Inside a sand-making crusher, lumps of up to 150 mm and 9 kg are thrown at about 43 m/s against three replaceable plates, and this is one of them. It lies on a flat steel carrier, 12 or 25 mm thick, in a chamber 726 mm wide, with about 260 mm of room along the slope; the carrier has a row of three 22 mm holes across the middle of that room, one at the centre and one 300 mm to each side. The stone is abrasive, the carrier can be reached from behind, and 180 plates are needed a year.

Wear and shock rule here, so I take 40 mm wear plate of 450 HB. The plate is 250 x 714 mm, which leaves 6 mm at each side of the chamber, and it weighs 55 kg.

Through bolts suit the blows better than threads in hard plate, but no head may stand in the stone's way. Each M20 head sits in a milled pocket 26 mm deep, with its top 13.5 mm under the new face. The pocket is 31 mm wide against 30 mm across the flats, so it holds the head while the nut is turned from behind. Below the head 14 mm of plate remains to clamp.

The outline is cut, then the holes and pockets are machined. Everything is symmetrical, so a plate worn at one long edge can be turned end for end.

The part in OpenSCAD (millimetres):

```openscad
// Impact plate. Bolted through: each head lies deep in a pocket that keeps it from turning.

$fn = 96;

M20_HOLE = 22;
APRON_Y = 357;
TILE_L = 250;
TILE_T = 40;
HEAD_POCKET = [50, 31];  // in the impact plates, for the head of an M20 bolt
HEAD_SUNK = 26;
TILE_STUDS = [for (y = [-300, 0, 300]) [0, y]];

eps = 0.01;

// Slot with round ends along x; size = [overall length, width]
module slot(size) {
    hull()
        for (side = [-1, 1])
            translate([side * (size[0] - size[1]) / 2, 0])
                circle(d = size[1]);
}

difference() {
    translate([-TILE_L / 2, -APRON_Y, 0])
        cube([TILE_L, 2 * APRON_Y, TILE_T]);

    for (p = TILE_STUDS)
        translate(p) {
            translate([0, 0, -eps])
                cylinder(d = M20_HOLE, h = TILE_T + 2 * eps);
            translate([0, 0, TILE_T - HEAD_SUNK])
                linear_extrude(height = HEAD_SUNK + eps)
                    slot(HEAD_POCKET);
        }
}
```
